A toy's base stands on its storage case, rim above rim with 1.5 mm between them. One clip on each side joins the two, and a child puts it on and takes it off by hand. Datum: midway between the rims, on the plane of the base's outer wall; y points inward, z up.
- Base wall: y = 0 to 1.5, from z = 0.75 up, leaning inward by 1 degree. A bead on its inner face stands in to y = 1.76, between z = 0.95 and 2.45. It runs from x = -26 to 1 at one clip, and from x = -1 to 26 at the other.
- Case rim: inner face at y = 2.7, from z = -0.75 down. From z = -4.75 down the wall leans inward by 2 degrees.
- Lugs on both walls at x = -19.5 and 19.5, 7 mm wide, with crests at y = -0.5. The base's run from z = 0.75 to 2.55, the case's from z = -4.75 to -6.55.
- The clip fixes the base lengthwise, and lets go at about 25 N rather than breaking.
- 100,000 a year.

The clip has to carry the base, place it and spring, all in one piece. ABS is stiff enough for the first two and elastic enough for the third, and moulding gives the whole shape at once.

A crossbar 56 mm long and 1.5 mm thick fills the gap between the rims. Outside it stand two tabs, 13 mm wide and 2.1 mm thick, over the lugs. A channel 7.4 mm wide in the back of each tab takes the 7 mm lug, so base and case can each shift only 0.2 mm either way on the clip. Behind each lug a barb catches by 0.5 mm; its sloped faces let it ride off under a hard pull.

Inside, one jaw points up and one down, each 11 mm wide and 1.5 mm thick. The walls lean in toward them, so the tips press on the walls by nearly 0.2 mm and take up the rattle.

The lower jaw's face is upright, but the upper one's can't be. At y = 1.47 all the way down, it would run 0.29 mm into the bead on the base's wall, over 6.5 mm of the jaw's width. That is more than the tip's bite, and so near the root the jaw can't spring. So the upper jaw's root is set in by 0.5 mm, and its face leans out from there to the tip. Once the base is on, the bead lies 0.1 mm clear of the jaw. On its way on and off it bends the jaw by 0.29 mm at the tip, 8.5 mm from the crossbar. That strains the root by about 1.5 x 1.5 x 0.29 / 8.5² = 0.9%, which ABS bears time after time.

The model, in build123d:

```python
"""Latch. From the middle of the crossbar, on the outer face of the base's wall; y points into the case."""

from itertools import accumulate
from math import radians, tan
from build123d import *

CUT = Mode.SUBTRACT
DRAFT = 1.0
RIB_DRAFT = 0.6
GRIP = 0.03
SIDE = 130
CASE_HALF = 64.1
CASE_H = 42
LEDGE_H = 38
CASE_WALL = 1.8
LIP_IN = CASE_HALF - CASE_WALL
WEB = 1.5
BASE_WALL = 1.5
TAB_PITCH = 39
TAB_W = 13
TAB_T = 2.1
TAB_UP = 19.3
TAB_DOWN = 10.7
TAB_EDGE = 0.5
BAR_L = 56
JAW_W, JAW_T, JAW_H, JAW_RIDGE = 11, 1.5, 10, 8.5
CATCH_W, CATCH, CATCH_LAND, BARB_LAND, BARB_RAMP = 7, 0.5, 1.8, 0.8, 2.2  # lugs on base and case, behind the tabs, and the tabs' barbs; a latch comes off at about 25 N
JAW_FACES = {1: BASE_WALL, -1: SIDE / 2 - LIP_IN}  # up in the base, down in the case
JAW_ROOTS = {1: 0.5, -1: 0}  # how far each jaw's root is set in; the upper one's clears the bead on the base's wall


def lean(height, draft=DRAFT):
    return abs(height) * tan(radians(draft))


def inset(points, by):
    """A polygon with all its sides moved inward."""
    corners = [Vector(*p) for p in points]
    way = 1 if sum(a.cross(b).Z for a, b in zip(corners, corners[1:] + corners[:1])) > 0 else -1
    moved = []
    for before, here, after in zip(corners[-1:] + corners[:-1], corners, corners[1:] + corners[:1]):
        m, n = (Vector(0, 0, way).cross(side.normalized()) for side in (here - before, after - here))
        moved.append(tuple(here + (m + n) * (by / (1 + m.dot(n))))[:2])
    return moved


def rectangle(x, y):
    return [(x[0], y[0]), (x[1], y[0]), (x[1], y[1]), (x[0], y[1])]


def about(half):
    return -half, half


def polygon(points, radius=0, plane=Plane.XY):
    """A sketch of a polygon, with one corner radius or one for each corner."""
    with BuildSketch(plane) as sketch:
        Polygon(*points, align=None)
        for point, r in zip(points, radius if isinstance(radius, list) else [radius] * len(points)):
            if r:
                fillet(sketch.vertices().sort_by_distance((*point, 0))[0], r)
    return sketch.sketch


def pad(points, z, radius=0, draft=DRAFT, plane=Plane.XY, mode=Mode.ADD):
    """Extrudes a polygon from z[0] to z[1], narrowing by the draft on the way."""
    loft([polygon(points, radius, plane.offset(z[0])), polygon(inset(points, lean(z[1] - z[0], draft)), radius, plane.offset(z[1]))], ruled=True, mode=mode)


def tab_channels():
    """In the back of each tab: the way for a lug, which places the latch lengthwise, and the barb that catches behind it."""
    with BuildPart() as channels:
        for way, rim, end in ((1, WEB / 2, TAB_UP), (-1, WEB / 2 + CASE_H - LEDGE_H, TAB_DOWN)):
            barb = list(accumulate((rim + CATCH_LAND + 0.05, CATCH, BARB_LAND, BARB_RAMP)))
            side = [(1, WEB / 2), (-CATCH, WEB / 2), *zip((-CATCH, 0, 0, -CATCH), barb), (-CATCH, end + 1), (1, end + 1)]
            for x in about(TAB_PITCH / 2):
                extrude(polygon([(y, way * z) for y, z in side], plane=Plane.YZ.offset(x)), CATCH_W / 2 + 0.2, both=True)
    return channels.part


with BuildPart() as latch:
    for x in about(TAB_PITCH / 2):
        pad(rectangle((x - TAB_W / 2, x + TAB_W / 2), (-TAB_DOWN, TAB_UP)), (0, TAB_T), 2.5, plane=Plane.XZ)
    chamfer(latch.edges().group_by(Axis.Y)[0], TAB_EDGE)
    add(tab_channels(), mode=CUT)
    for end in (-1.6, SIDE / 2 - LIP_IN + JAW_T + 0.2):
        pad(rectangle(about(BAR_L / 2), about(WEB / 2)), (0, -end), draft=RIB_DRAFT, plane=Plane.XZ)
    for way, face in JAW_FACES.items():  # inner jaws, whose tips press on the leaning walls of base and case
        root = JAW_ROOTS[way]
        side = [(face - GRIP + root, -WEB / 4), (face - GRIP, JAW_RIDGE), (face + 0.6, JAW_H), (face + JAW_T - 0.2, JAW_H), (face + JAW_T + root, -WEB / 4)]
        extrude(polygon([(y, way * (WEB / 2 + z)) for y, z in side], plane=Plane.YZ), JAW_W / 2, both=True)

result = latch.part
```
